- Front wall of the hood over a measuring machine's carriage. It is what the operator sees and bumps into.
- Heights are from the hood's lower edge, other distances from the vertical axis of the quill.
- Adjusting screws reach 77 mm forward, between 30 and 410 mm up.
- Switch holders reach 137 mm to each side, 205 to 220 mm up. Leads reach 135 mm to each side up to 280 mm, and spring holders 115 mm up to 335 mm.
- At the top, a plate reaches 72 mm to each side, with fittings up to 1,040 mm.
- Two side walls of 2 mm sheet run back from its edges. The joints must not show.
- It rides on the carriage, so every kilogram slows the machine. 150 a year.

The wall covers 0.27 m². In 2 mm aluminium it weighs about 1.5 kg, where steel would weigh 4.3. Alloy 5052 folds and welds well, and at 150 a year sheet needs no mould.

The outline follows what lies behind. It is 282 mm wide up to 265 mm, for the switch holders, then narrows to 256 mm above 385 mm. The lower corners slope in to 178 mm, and the top to 160 mm at 1,043 mm.

The lower part stands 99 mm in front of the quill's axis. Two bends of about 5° set the upper part back to 89 mm, which still leaves 10 mm to the adjusting screws.

The face lies over the front edges of the side walls, and its corners are rounded like theirs. The weld then runs along an outside corner, where it can be ground flush before painting.

The part in build123d (millimetres):

```python
"""Hood face."""

import math
from build123d import *

TABLE_L = 1440
SHEET, BEND_R = 2, 2
QUILL_Y = 829
HOOD_FOOT, HOOD_KNEE, HOOD_HIP, HOOD_WAIST = (89, 1395), (141, 1433), 1660, (128, 1780)
HOOD_SHOULDER, HOOD_ROOF = 2403, (80, 2438)
HOOD_FRONT = (730, 740)
X, Y, Z = Vector(1, 0, 0), Vector(0, 1, 0), Vector(0, 0, 1)


def size(span):
    return span[1] - span[0]


def about(half):
    return (-half, half)


def across(axis, start):
    """The sketch plane across an axis: (y, z) across X, (x, z) across Y, (x, y) across Z."""
    return Plane.YZ.offset(start) if axis == X else Plane.XZ.offset(-start) if axis == Y else Plane.XY.offset(start)


def prism(axis, span, points, mode=Mode.ADD):
    """An outline extruded along an axis; a third figure rounds its corner."""
    with BuildSketch(across(axis, span[0])) as outline:
        Polygon(*[p[:2] for p in points], align=None)
        for a, b, r in (p for p in points if len(p) > 2):
            fillet(outline.vertices().sort_by_distance((a, b, 0))[0], r)
    extrude(outline.sketch, size(span), dir=axis, mode=mode)


def folded(axis, span, path, t=SHEET, r=BEND_R):
    """Sheet that is folded along a path and lies on its left."""
    spots = [Vector(*p) for p in path]
    ways = [(b - a).normalized() for a, b in zip(spots, spots[1:])]
    lefts = [Z.cross(w) for w in ways]
    near, far = [path[0]], [tuple(spots[0] + lefts[0] * t)[:2]]
    for p, a, b, m, n in zip(spots[1:], ways, ways[1:], lefts, lefts[1:]):
        inward = a.cross(b).Z > 0
        near.append((p.X, p.Y, r + t * inward))
        far.append((*tuple(p + (m + n) * (t / (1 + m.dot(n))))[:2], r + t * (not inward)))
    prism(axis, span, [*near, path[-1], tuple(spots[-1] + lefts[-1] * t)[:2], *far[::-1]])


def hood_outline():
    low = HOOD_FOOT[1]
    return [(u, z - low) for u, z in (HOOD_FOOT, HOOD_KNEE, (HOOD_KNEE[0], HOOD_HIP), HOOD_WAIST, (HOOD_WAIST[0], HOOD_SHOULDER), HOOD_ROOF)]


def hood_edge(ys, shift=0):
    """The front or the back of the hood, upward, moved along y by shift."""
    low, (y0, y1) = HOOD_FOOT[1], [y - QUILL_Y + shift for y in ys]
    knee = -shift * math.tan(math.atan2(ys[1] - ys[0], HOOD_WAIST[1] - HOOD_HIP) / 2)
    return [(y0, 0), (y0, HOOD_HIP - low + knee), (y1, HOOD_WAIST[1] - low + knee), (y1, HOOD_ROOF[1] - low)]


def hood_silhouette():
    right = [(*p, BEND_R + SHEET) for p in hood_outline()]
    prism(Y, about(TABLE_L), right + [(-u, z, r) for u, z, r in right[::-1]], Mode.INTERSECT)


with BuildPart() as face:
    folded(X, about(HOOD_KNEE[0] + 1), hood_edge(HOOD_FRONT)[::-1])
    hood_silhouette()

result = face.part
```
